- First reduction of a planer's feed drive, in a greased gearbox.
- Driven by the motor's pinion: 8 teeth, module 0.7, 20 degrees, profile shift +0.4, 19,000 rpm. Centre distance 21.7 mm. This wheel should turn at about 2,800 rpm.
- Sits on a 6.02 mm shaft seat with a 2 × 2 × 6 key whose top is 3.8 mm from the axis.
- Datum: the shaft's shoulder, which the wheel rests on. The housing's wall is at 7.0 mm; the pinion's teeth span the whole gap.
- A 14 mm hub on the next shaft turns 28 mm away, in the same plane.
- Torque: the rollers slip at 12 N m, which is 12 / 33 = 0.36 N m here.
- One a machine, 4,000 a year.

From 19,000 to 2,800 rpm with 8 teeth takes 54 teeth. The pinion's shift of +0.4 would push the centres apart, so the wheel gets −0.4 and the distance stays at 0.7 × 62 / 2 = 21.7 mm. Its tip circle is then 38.6 mm, which clears the neighbouring hub by 1.7 mm.

The wheel is a plain disc, 6.7 mm wide. It fills the gap up to 0.3 mm from the housing's wall, and a hub would have no room.

The tooth load is small: 0.36 N m / 18.9 mm = 19 N. Wear decides the material, because each pinion tooth comes round 19,000 times a minute. I use case-hardening steel 16MnCr5: turned, keyway broached, hobbed, hardened, and the bore ground last to 6.00 mm. That gives 0.02 mm of interference on the seat. Each tooth is cut 0.08 mm thin for backlash.

CAD program (FreeCAD, mm):

```python
"""First gear. The shaft's shoulder is at z = -32, and the housing's wall at z = -25."""

import math
import FreeCAD as App
import Part
from FreeCAD import Vector

GEAR_FACE = -25
SHIFT = 0.4
PLAY = 0.3


def tan(degrees):
    return math.tan(math.radians(degrees))


def polar(r, degrees):
    return Vector(r * math.cos(math.radians(degrees)), r * math.sin(math.radians(degrees)), 0)


def teeth(module, count, shift, z0, z1):
    """Involute teeth of 20 degrees with 0.08 of backlash."""
    pitch = module * count / 2
    base, root, tip = pitch * math.cos(math.radians(20)), pitch + module * (shift - 1.25), tip_d(module, count, shift) / 2

    def half(r):
        a = math.acos(min(base / r, 1))
        return math.degrees((module * (math.pi / 2 + 2 * shift * tan(20)) - 0.08) / (2 * pitch) + tan(20) - math.radians(20) - math.tan(a) + a)

    middle = (base + tip) / 2
    profile = []
    for a in (360 * k / count for k in range(count)):
        following = a + 360 / count - half(base)
        tip_start, tip_end = polar(tip, a - half(tip)), polar(tip, a + half(tip))
        base_end = polar(base, a + half(base))
        root_start, root_end = polar(root, a + half(base)), polar(root, following)
        profile += [
            Part.Arc(polar(base, a - half(base)), polar(middle, a - half(middle)), tip_start).toShape(),
            Part.LineSegment(tip_start, tip_end).toShape(),
            Part.Arc(tip_end, polar(middle, a + half(middle)), base_end).toShape(),
            Part.LineSegment(base_end, root_start).toShape(),
            Part.LineSegment(root_start, root_end).toShape(),
            Part.LineSegment(root_end, polar(base, following)).toShape(),
        ]
    solid = Part.Face(Part.Wire(profile)).extrude(Vector(0, 0, z1 - z0))
    return solid.translated(Vector(0, 0, z0))


def tip_d(module, count, shift):
    return module * (count + 2 + 2 * shift)


module, count = 0.7, 54
d, z0, z1 = 6, -32, GEAR_FACE - PLAY  # bore, teeth from and to
key_width, key_floor = 2, 1.8

wheel = teeth(module, count, -SHIFT, z0, z1)
bore = Part.makeCylinder(d / 2, z1 - z0, Vector(0, 0, z0))

keyway_depth = key_floor + key_width + 0.2
keyway = Part.makeBox(
    keyway_depth, key_width + 0.02, z1 - z0,
    Vector(0, -(key_width + 0.02) / 2, z0),
)

result = wheel.cut(bore.fuse(keyway))
Part.show(result)
```
